The arm of a fighting robot swings 35 degrees on a fixed steel shaft. It needs a replaceable bearing at each end of its hinge boss, two a year.

- Shaft: ground steel, 24.9 mm in diameter.
- Boss: steel, 40 mm outside, bored 30 mm, with a 0.5 mm chamfer at the mouth.
- A 6 mm grease hole enters the bore 25 mm in from the boss's end face. It must stay open.
- A steel collar on the shaft faces the boss, 2.2 mm from its end. The bearing must take side thrust against it, with about 0.2 mm of play.
- Radial load is up to 1.6 kN on each bearing, in short strokes with shocks.
- Dust and grit are normal; it can be greased between bouts.

Short swings, shock and grease suit a plain bronze bearing better than balls, which would dent their races. Phosphor bronze is turned from bar, which needs no tooling for two pieces.

The bush has a 25 mm bore and a 20 mm long seat. The grease hole's edge lies 22 mm in, so 2 mm stays open. The load spreads over about 21 mm of bore: 1,600 / (25 × 21) = 3 MPa, which is light for bronze.

The seat is 30.06 mm, a press fit in the 30 mm boss. Pressing closes the bore by roughly half of the 0.1 mm play on the shaft, and what remains holds the grease.

A flange 36 mm across and 2 mm thick covers the boss's end and takes the side thrust. It leaves the required 0.2 mm to the collar. Chamfers of 0.5 mm lead the bush into the boss and the shaft into the bush.

The model, in FreeCAD:

```python
"""Hinge bush."""

import FreeCAD as App
import Part
from FreeCAD import Vector

HINGE_SHAFT_D = 25
BUSH_PRESS = 0.06
BUSH_FLANGE_T = 2
HINGE_SEAT = 30
HINGE_BUSH = (HINGE_SHAFT_D, HINGE_SEAT, 20, 36)
LEAD_IN = 0.5


def turned(profile):
    """Revolves the (radius, z) points about z."""
    points = [Vector(r, 0, z) for r, z in profile]
    section = Part.Face(Part.makePolygon(points + points[:1]))
    return section.revolve(Vector(0, 0, 0), Vector(0, 0, 1), 360)


def flanged_bush(bore_d, seat, length, flange_d):
    inner, outer, flange = bore_d / 2, (seat + BUSH_PRESS) / 2, flange_d / 2
    return turned([(inner + LEAD_IN, -BUSH_FLANGE_T), (flange, -BUSH_FLANGE_T), (flange, 0), (outer, 0), (outer, length - LEAD_IN), (outer - LEAD_IN, length),
                   (inner + LEAD_IN, length), (inner, length - LEAD_IN), (inner, LEAD_IN - BUSH_FLANGE_T)])


result = flanged_bush(*HINGE_BUSH)
Part.show(result)
```
